This housing hangs a steered wheel's actuator from a mobile robot's 8 mm structural plate, and carries up to 3 kN, 85 N m of tilt and 18 N m of steering torque. With heights from the reducer's seat: the reducer has a 64 mm case reaching up 28.5 and twelve M3 screws on a 74 mm circle; the plate's underside is at 8, with an 80 mm bore that the finished actuator must enter from below and six M5 clearance holes on a 92 mm circle; a 60 mm motor stator fills 35 to 41, its windings 31 to 45; a 73.5 mm circuit board lies at 49.5, held by three M3 studs, with a 19.2 mm wide socket facing out at its edge, and a set screw at 57.3 needs a key from the side. Two 5 mm stop pins on a 46 mm radius stand 126.2 degrees either side of inboard, while the housing is mounted turned 120 degrees one way or the other, by corner; 1,200 a year.

All the fits share one axis, so the body is turned from 6061-T6, then milled, drilled and anodised.

A 104 mm flange, 8 mm thick, lies between reducer and plate, so the wheel's load presses it against the plate. Tilt pulls the worst M5 screw with 4 × 85 / (6 × 0.092) = 620 N. Above it a 79.97 mm spigot centres the housing in the plate, and the rest is 78 mm across to pass the bore.

Inside, a 64 mm bore takes the reducer, a 60.04 mm bore the stator, which rests on a small step, and a 74 mm recess the board. The wall around that recess is only 2 mm, but it just shields the board.

A window 20 mm wide lets the socket out, and a 6 mm notch admits the key. The flange has four reamed pin holes, a pair for each mounting angle, so one housing fits every corner.

The model, in build123d:

```python
"""Steering housing."""

from math import acos, asin, cos, degrees, hypot, radians, sin, tan
from build123d import *

STEER_STOP = 100
SLIP = 0.03  # off the shaft of a slip fit or a bonded seat
MODULE_PLATE_Z = 170
MODULE_PLATE_T = 8
SEAT_Z = 162
REDUCER_PCD = 74
REDUCER_D = 64
REDUCER_SCREWS = 12
REDUCER_TURN = 15
HOUSING_FLANGE_D, HOUSING_PCD, HOUSING_SCREWS, HOUSING_SPIGOT, HOUSING_D, HOUSING_TOP = 104, 92, 6, 80, 78, 61
HOUSING_FLANGE_T = MODULE_PLATE_Z - SEAT_Z
MOTOR_OD = 60
MOTOR_Z = 35
TUBE_TOP = 60
LEDGE_Z = 49.5
LEDGE_D = 74
LEDGE_PCD = 66
LEDGE_TURNS = (-130, -50, 90)
BOARD_T = 1.6
WINDOW_W, WINDOW_Z, WINDOW_TURN, KEY_NOTCH = 20, 46, 120, 6  # the housing is mounted turned by WINDOW_TURN, one way or the other by corner
DISC_T = 2
CHIP_T = 0.9
CHIP_GAP = 0.6
OUTPUT_MAGNET_Z = LEDGE_Z + BOARD_T + CHIP_T + CHIP_GAP
HUB_SCREW_Z = (OUTPUT_MAGNET_Z + DISC_T + TUBE_TOP) / 2
STOP_R = 46
STOP_D = 5
STOP_OFF = 20
STOP_HOLE_D = 4.98
STOP_REACH = STOP_OFF + STEER_STOP + 2 * degrees(asin(STOP_D / 2 / STOP_R))  # fixed pins, each way from inboard
UP = (Align.CENTER, Align.CENTER, Align.MIN)


def polar(radius, angle):
    return radius * cos(radians(angle)), radius * sin(radians(angle))


def circle_of(diameter, count, start=0):
    return [polar(diameter / 2, start + 360 * k / count) for k in range(count)]


def corners(outline):
    """For each corner (x, y) or (x, y, radius) of a closed outline: where its arc starts, its middle, its end, and its radius, negative if it turns right."""
    out = []
    for before, point, after in zip([outline[-1], *outline], outline, [*outline[1:], outline[0]]):
        radius, here = point[2] if len(point) > 2 else 0, Vector(*point[:2])
        back, on = (Vector(*before[:2]) - here).normalized(), (Vector(*after[:2]) - here).normalized()
        half = acos(max(-1, min(1, back.dot(on)))) / 2
        run = radius / tan(half)
        middle = here + (back + on).normalized() * (radius / sin(half) - radius) if radius else here
        out.append((here + back * run, middle, here + on * run, radius if on.cross(back).Z > 0 else -radius))
    return out


def sketch(outline, plane=Plane.XY):
    ends, edges = corners(outline), []
    for (start, middle, end, radius), following in zip(ends, [*ends[1:], ends[0]]):
        if radius:
            edges.append(Edge.make_three_point_arc(start, middle, end))
        if (following[0] - end).length > 1e-6:
            edges.append(Edge.make_line(end, following[0]))
    face = Face(Wire(edges))
    return plane * (face if face.normal_at().Z > 0 else -face)


def chamfered(profile):
    """A turned profile of (r, z) or (r, z, chamfer), with its chamfers drawn out."""
    out = []
    for before, point, after in zip([profile[-1], *profile], profile, [*profile[1:], profile[0]]):
        for other in (before, after) if len(point) > 2 else (None,):
            share = point[2] / hypot(other[0] - point[0], other[1] - point[1]) if other else 0
            out.append(tuple(point[i] + share * (other[i] - point[i]) if other else point[i] for i in (0, 1)))
    return out


def section(profile):
    return sketch(chamfered(profile), Plane.XZ)


M3_DEEP, M3_THREAD = 11, 8.5  # blind M3: drilled, tapped


def blind_thread(size, drilled, tapped, pitch):
    """Cuts a blind tapped hole at the current locations."""
    Hole((size - pitch) / 2, drilled)
    Hole(size / 2, tapped)


HOUSING_PROFILE = [(REDUCER_D / 2, 0, 0.6), (HOUSING_FLANGE_D / 2, 0, 0.5), (HOUSING_FLANGE_D / 2, HOUSING_FLANGE_T, 0.5), ((HOUSING_SPIGOT - SLIP) / 2, HOUSING_FLANGE_T), ((HOUSING_SPIGOT - SLIP) / 2, HOUSING_FLANGE_T + MODULE_PLATE_T),
                   (HOUSING_D / 2, HOUSING_FLANGE_T + MODULE_PLATE_T + 2), (HOUSING_D / 2, HOUSING_TOP, 0.3), (LEDGE_D / 2, HOUSING_TOP, 0.3), (LEDGE_D / 2, LEDGE_Z), ((MOTOR_OD + 0.04) / 2, LEDGE_Z, 0.4), ((MOTOR_OD + 0.04) / 2, MOTOR_Z),
                   (MOTOR_OD / 2 - 1.2, MOTOR_Z), (MOTOR_OD / 2 - 1.2, MOTOR_Z - 2), (REDUCER_D / 2, MOTOR_Z - 2)]
REDUCER_HOLES = circle_of(REDUCER_PCD, REDUCER_SCREWS, REDUCER_TURN)
HOUSING_HOLES = circle_of(HOUSING_PCD, HOUSING_SCREWS)
LEDGE_HOLES = [polar(LEDGE_PCD / 2, turn) for turn in LEDGE_TURNS]
STOP_HOLES = [polar(STOP_R, -90 + side * STOP_REACH + hand * WINDOW_TURN) for side in (-1, 1) for hand in (-1, 1)]  # a pair for each hand of corner
KEY_NOTCH_Z = HUB_SCREW_Z - KEY_NOTCH / 2

with BuildPart() as housing:
    revolve(section(HOUSING_PROFILE), Axis.Z)
    with Locations(*[(x, y, HOUSING_FLANGE_T) for x, y in HOUSING_HOLES]):
        Hole(5 / 2, HOUSING_FLANGE_T)
    with Locations(*[(x, y, HOUSING_FLANGE_T) for x, y in STOP_HOLES]):
        Hole(STOP_HOLE_D / 2, HOUSING_FLANGE_T)
    with Locations(Rot(180, 0, 0)), Locations(*REDUCER_HOLES):
        blind_thread(3, M3_DEEP, M3_THREAD, 0.5)
    with Locations(*[(x, y, LEDGE_Z) for x, y in LEDGE_HOLES]):
        blind_thread(3, M3_DEEP, M3_THREAD, 0.5)
    with Locations((0, -HOUSING_D / 2, WINDOW_Z)):  # for the socket
        Box(WINDOW_W, MOTOR_OD, HOUSING_TOP - WINDOW_Z, align=UP, mode=Mode.SUBTRACT)
    with Locations((HOUSING_D / 2, 0, KEY_NOTCH_Z)):  # for the set screw's key
        Box(MOTOR_OD, KEY_NOTCH, HOUSING_TOP - KEY_NOTCH_Z, align=UP, mode=Mode.SUBTRACT)

result = housing.part
```
